A small sensor head needs a floor that carries its circuit board and lines up everything above. Heights are from the top of the stand below; x from the centre plane, y aft.

The stand has two 1.4 mm pegs, 1 high, at (±4.5, 0.3), and holes at (±3.7, −3.9) for 1.4 mm screws that run up through floor and board into the cap. The board, 15.2 x 18.6 x 0.8, lies with its underside at 3.1 and has 1.5 mm holes at (±5, 8.8). The cap meets you at 2.8; there it is 18.2 wide and ends at y 12.8, and a face plate closes the front at y −8.5. The cap has 1.5 mm sockets above the board's holes. A plug, 8.4 x 2.2, hangs through at y 4.

Three of the board's four infrared emitters must face 2.8 mm holes in the cap; the fourth shines ahead through the face plate. Yearly need: 100,000.

What matters here is alignment: if the board shifts, the emitters shine at the cap's wall. So one moulding locates both. Two 1.4 mm dowels rise from the floor through the board and on into the cap, and their tips are tapered to find the holes.

The floor is a shallow ABS tray with 1.1 mm walls and rounded lower edges, injection moulded in a plain two-plate mould. Both faces of its rear wall lean outward toward the rim by 0.8°, and the rim meets the cap. If the wall carried on the cap's inward lean, both faces would be undercut by 0.03 mm and would drag in that mould. Four bosses end at 3.1 mm and hold the board clear of the tray: two round the dowels, and two of 3.6 mm round the screws. The screws clamp stand, floor, board and cap in one stack, so the tray needs no threads of its own.

Below, two 1.5 mm holes with chamfered mouths take the stand's pegs. A window of 8.8 x 2.6 mm lets the plug through with 0.2 mm to spare on each side.

CAD program (FreeCAD, mm):

```python
"""Turret floor. The top of the stand is at z = HEAD_Z = 57.1."""

import math
import FreeCAD as App
import Part
from FreeCAD import Vector

WALL = 1.1
DRAFT = 0.8
SEAM = 0.1                          # gap between mouldings that lie side by side
SMALL_SCREW = {"clear": 1.6, "boss": 3.2}
HEAD_HALF, HEAD_FRONT, HEAD_REAR, HEAD_Z, HEAD_TOP, HEAD_R = 9.1, -8.5, 12.8, 57.1, 69.0, 2.8
HEAD_SEAM = HEAD_Z + HEAD_R
TURRET_SCREWS, TURRET_BOARD_Z = [(-3.7, -3.9), (3.7, -3.9)], 60.2
TURRET_PEGS, TURRET_DOWELS, DOWEL_D = [(-4.5, 0.3), (4.5, 0.3)], [(-5, 8.8), (5, 8.8)], 1.4     # from base to floor; from floor through board to cap
HEADER_Y = 4.0


def lean(height, angle=DRAFT):
    return abs(height) * math.tan(math.radians(angle))


def sketch(points):
    """The face inside an outline of lines and rounded corners, in the plane y = 0."""
    spots = [Vector(x, 0, z) for x, z, _ in points]
    arcs = []
    for k, (p, (_, _, r)) in enumerate(zip(spots, points)):
        a = (p - spots[k - 1]).normalize()
        b = (spots[(k + 1) % len(spots)] - p).normalize()
        half_turn = a.getAngle(b) / 2
        reach = r * math.tan(half_turn)
        middle = p + (b - a).normalize() * (r / math.cos(half_turn) - r)
        arcs.append((p - a * reach, middle, p + b * reach))
    edges = []
    for arc, following in zip(arcs, arcs[1:] + arcs[:1]):
        edges += [Part.Arc(*arc).toShape(), Part.makeLine(arc[2], following[0])]
    return Part.Face(Part.Wire(edges))


def pins(spots, d, z0, z1, angle=0.0):
    """Bosses or holes of diameter d at z0; with an angle they widen toward z1."""
    if angle:
        return [Part.makeCone(d / 2, d / 2 + lean(z1 - z0, angle), z1 - z0, Vector(x, y, z0)) for x, y in spots]
    return [Part.makeCylinder(d / 2, z1 - z0, Vector(x, y, z0)) for x, y in spots]


def lead_in(spots, d, z, size=0.3):
    """A chamfer at the mouth z of a hole that runs on upward."""
    return pins(spots, d + 2 * size, z, z + size + 0.1, angle=-45)


def head_plan(depth=0.0):
    """The head seen from ahead; its sides lean away from the seam."""
    half, slim = HEAD_HALF - depth, lean(HEAD_TOP - HEAD_SEAM)
    return [(half, HEAD_Z + depth, HEAD_R - depth - 0.01), (half - slim, HEAD_TOP - depth, HEAD_R - depth), (slim - half, HEAD_TOP - depth, HEAD_R - depth), (-half, HEAD_Z + depth, HEAD_R - depth - 0.01)]


def head_body(depth=0.0):
    """The head behind its face, to be cut at the seam; its rear wall leans outward toward the cap, to leave the mould."""
    face = sketch(head_plan(depth)).translated(Vector(0, HEAD_FRONT, 0))
    body = face.extrude(Vector(0, HEAD_REAR + 1 - HEAD_FRONT, 0))
    low, high = HEAD_Z + depth - 0.01, HEAD_TOP - depth + 0.01
    rim = HEAD_REAR - depth - lean(HEAD_SEAM - HEAD_Z)      # where the rear wall meets the cap's
    side = Part.makePolygon([
        Vector(-12, HEAD_FRONT - 1, low),
        Vector(-12, rim - lean(HEAD_SEAM - low), low),
        Vector(-12, rim + lean(high - HEAD_SEAM), high),
        Vector(-12, HEAD_FRONT - 1, high),
        Vector(-12, HEAD_FRONT - 1, low),
    ])
    body = body.common(Part.Face(side).extrude(Vector(24, 0, 0)))
    if not depth:
        rear = max(body.Faces, key=lambda f: f.CenterOfMass.y)
        body = body.makeFillet(0.6, rear.Edges)
    return body


part = head_body().cut(head_body(WALL))
part = part.cut(Part.makeBox(40, 40, 20, Vector(-20, -20, HEAD_SEAM)))

bosses = pins(TURRET_SCREWS, SMALL_SCREW["boss"] + 0.4, HEAD_Z + WALL, TURRET_BOARD_Z)
bosses += pins(TURRET_DOWELS, DOWEL_D + 1, HEAD_Z + WALL, TURRET_BOARD_Z)
bosses += pins(TURRET_DOWELS, DOWEL_D, TURRET_BOARD_Z, TURRET_BOARD_Z + 2)
bosses += pins(TURRET_DOWELS, DOWEL_D, TURRET_BOARD_Z + 2, TURRET_BOARD_Z + 2.4, angle=-30)
part = part.multiFuse(bosses).removeSplitter()

holes = pins(TURRET_SCREWS, SMALL_SCREW["clear"], HEAD_Z, TURRET_BOARD_Z)
holes += pins(TURRET_PEGS, DOWEL_D + SEAM, HEAD_Z, HEAD_Z + WALL)
holes += lead_in(TURRET_PEGS, DOWEL_D + SEAM, HEAD_Z, size=0.2)
holes.append(Part.makeBox(8.8, 2.6, HEAD_SEAM - HEAD_Z, Vector(-4.4, HEADER_Y - 1.3, HEAD_Z)))
for hole in holes:
    part = part.cut(hole)

result = part.removeSplitter()
Part.show(result)
```
